Design the shaft of an air bearing dicing spindle, 1,500 a year, for 60,000 rpm, 0.29 N·m and 100 N sideways at the blade, 214.5 mm ahead of the joint between its two housings. From that joint, in mm and forward positive, it floats in 28 mm bores from −30 to 40 (beside the motor) and from 72 to 141, and between thrust pads at 149.5 and 154.5 with 29 mm bores, which a ring of 39 mm bore holds apart; it goes in from the front and leaves through openings of 26.5 mm at 160 to 163 and 14 mm at 166. It carries a ring magnet, 16 mm in the bore, from −81 to −41 with a 2.5 mm sleeve wall behind it, a copper contact with an M5 stud at −109, and a blade seat that an M4 screw draws onto a 1:5 taper, 11.9 mm at 193, in water and slurry.

Everything behind the collar has to pass the 28 mm bores, so nothing there is thicker than the journals. It is turned from 440C stainless, which resists the water and hardens, then hardened from the rear journal to the taper and ground between centres.

The journals are 27.982 mm at the rear and 27.980 mm at the front, for films of 0.009 and 0.010 mm a side. The rear film starts thinner because it opens as it warms. A 27.5 mm neck between them limits the length to grind. The collar is 38 mm across and 4.976 mm thick, which leaves 0.012 mm at each pad. Behind it the shaft is 27 mm, so its 0.8 mm root radius ends inside the pad's 29 mm bore.

The tip narrows to 12 mm at 163 mm, to pass the small opening. Bending there is 100 × 51.5 = 5,150 N·mm, or 30 MPa on 170 mm³ before the notch effect of the 0.8 mm radius. The magnet's seat is 15.96 mm, with a shoulder in front.

The model, in build123d:

```python
"""Shaft."""

from build123d import *

G18 = 9.73  # 1/8 pipe port, parallel, for taper fittings to ISO 7-1, which go in 7.4 at most
PITCH = {2.5: 0.45, 3: 0.5, 4: 0.7, 5: 0.8, 6: 1, 10: 1.5, G18: 0.907}
CORE = {2.5: 2.05, 3: 2.5, 4: 3.3, 5: 4.2, 6: 5, 10: 8.5, G18: 8.8}
SLIP = 0.04
FILMS = 0.009, 0.01  # air film each side of the rear journal, which opens as it warms, and of the front one; ground to suit the measured bore
THRUST_FILM = 0.012  # each side of the collar
BEARING_L = 142
JOURNAL_D = 28
STUB_L = 30
REAR_PLATE_T = 7.5
SPACER_T = 5
COLLAR_D = 38
SEAL_D = 26
SPACER_Z = BEARING_L + REAR_PLATE_T
FRONT_PLATE_Z = SPACER_Z + SPACER_T
STATOR_L = 40
STATOR_REAR = -81
MAGNET_BORE = 16
MAGNET_FRONT = STATOR_REAR + STATOR_L
ROTOR_D = 23
TIP_D, TAPER_Z, TIP_Z = 12, 192.5, 206.5
TAPER = 1 / 5
TAIL_D, TAIL_Z, TAIL_CONE = 8, -109, (-91, -85)
JOURNALS, NECK_D, RAMP, ROOT_R, STEP_Z = ((-STUB_L, 40.5), (71.5, 141.5)), 27.5, 1.5, 0.8, 163
COLLAR_NECK_D = 27  # behind the collar; its root radius ends inside the rear pad's bore
END_THREAD, CENTRE_OVER = 9.5, 1.2  # M5 in the tail, M4 in the tip, each with a 60 degree centre
RUNNING_D, COLLAR_Z = [JOURNAL_D - 2 * film for film in FILMS], (SPACER_Z + THRUST_FILM, FRONT_PLATE_Z - THRUST_FILM)
DOWN = (Align.CENTER, Align.CENTER, Align.MAX)


def rear_face(z=0):
    return Plane((0, 0, z), x_dir=(1, 0, 0), z_dir=(0, 0, -1))


def sink(d, depth):
    Cylinder(d / 2, depth, align=DOWN, mode=Mode.SUBTRACT)


def drill_depth(d, thread_depth):
    return thread_depth + 3 * PITCH[d]


def tapped(d, depth):
    sink(d, depth)
    sink(CORE[d], drill_depth(d, depth))


def taper_d(z):
    return TIP_D - (z - TAPER_Z) * TAPER


steps = [(TAIL_D, TAIL_Z, TAIL_CONE[0]), (MAGNET_BORE - SLIP, TAIL_CONE[1], MAGNET_FRONT), (ROTOR_D, MAGNET_FRONT, JOURNALS[0][0] - RAMP),
         (RUNNING_D[0], *JOURNALS[0]), (NECK_D, JOURNALS[0][1] + RAMP, JOURNALS[1][0] - RAMP),
         (RUNNING_D[1], *JOURNALS[1]), (COLLAR_NECK_D, JOURNALS[1][1] + RAMP, COLLAR_Z[0]), (COLLAR_D, *COLLAR_Z),
         (SEAL_D, COLLAR_Z[1], STEP_Z), (TIP_D, STEP_Z, TAPER_Z), (taper_d(TIP_Z), TIP_Z)]
roots = [(COLLAR_NECK_D / 2, COLLAR_Z[0]), (SEAL_D / 2, COLLAR_Z[1]), (TIP_D / 2, STEP_Z)]
with BuildPart() as shaft:
    with BuildSketch(Plane.XZ) as section:
        Polygon((0, TAIL_Z), *[(d / 2, z) for d, *ends in steps for z in ends], (0, TIP_Z), align=None)
        fillet([section.vertices().sort_by_distance(root)[0] for root in roots], ROOT_R)
    revolve(axis=Axis.Z)
    for face, d in ((rear_face(TAIL_Z), 5), (Plane.XY.offset(TIP_Z), 4)):
        with Locations(face):
            tapped(d, END_THREAD)
            CounterSinkHole(CORE[d] / 2, (d + CENTRE_OVER) / 2, END_THREAD, 60)

result = shaft.part
```
